Two ball bearings in a small motor need a light, steady axial preload of about 50 N. Take the front face of the front bearing as zero.

- The bearing's outer race has a flat face from 16.3 to 18.4 mm diameter, which takes the force. Its inner race, up to 12.7 mm, turns and must not be touched.
- A threaded ring faces it, with a seat 0.78 mm away and an 11 mm bore.
- From 16.6 to 17 mm diameter that ring has a rim 0.27 mm higher than its seat. When the load pulls, up to 330 N passes over this rim and through the spring.
- The housing's bore is 19.0 mm; a 10 mm sleeve turns in the middle.
- Movement before the rim takes over is about 0.02 mm.
- 30,000 a year are needed, all with nearly the same force.

With 0.78 mm of height there is room for one coned washer and no coil. It is 18.8 mm outside, 10.6 inside and 0.4 thick, with a free height of 0.9 mm. It touches the seat at 11 mm diameter and the race at 18.4, so the fitted gap presses it by only about 0.07 mm. That should give about 50 N, to be confirmed on the first springs.

The cone's direction matters. The inner edge rests on the ring and the outer edge on the bearing's outer race, so the spring leans away from the turning inner race. Even when it lies on the ring's rim it clears that race by 0.25 mm.

Such a short deflection makes the force sensitive to height. Each spring is gauged to 0.9 ±0.03 mm, which by calculation lets the force range from about 30 to 70 N in the same gap. That is not nearly the same force, so this need is missed.

Two things must change. Each spring must be pressed to 0.78 mm between copies of the seat and the race, and used only if it gives 43 to 56 N, as those within about ±0.01 mm of the height should. If the heights spread evenly over the present band, about two in three are rejected. The ring's rim must be held closer too, since the gap is set by backing the ring off from where the rim lands. Its height band of ±0.015 mm shifts the force by about 12 N either way; ±0.005 mm leaves about 4 N, and about 39 to 60 N in all.

It is stamped from annealed C45 strip, and coned, pierced and trimmed while soft. Then it is quenched and tempered between coned plates, which sets the cone. Tumbling breaks the edges.

CAD program (FreeCAD, mm):

```python
"""Disc spring. Its inner edge (z = 0) bears on the ring, its outer edge on the bearing's outer race."""

import FreeCAD as App
import Part
from FreeCAD import Vector

SPRING_D, SPRING_BORE, SPRING_T = 18.8, 10.6, 0.4
SPRING_FREE = 0.9


def section(points):
    """A half section (radius, z), to be revolved about z."""
    corners = [Vector(r, 0, z) for r, z in points]
    return Part.Face(Part.makePolygon(corners + corners[:1]))


inner, outer = SPRING_BORE / 2, SPRING_D / 2
spring = section(
    [(inner, 0), (outer, SPRING_FREE - SPRING_T), (outer, SPRING_FREE), (inner, SPRING_T)]
).revolve(Vector(0, 0, 0), Vector(0, 0, 1), 360)

result = spring
Part.show(result)
```
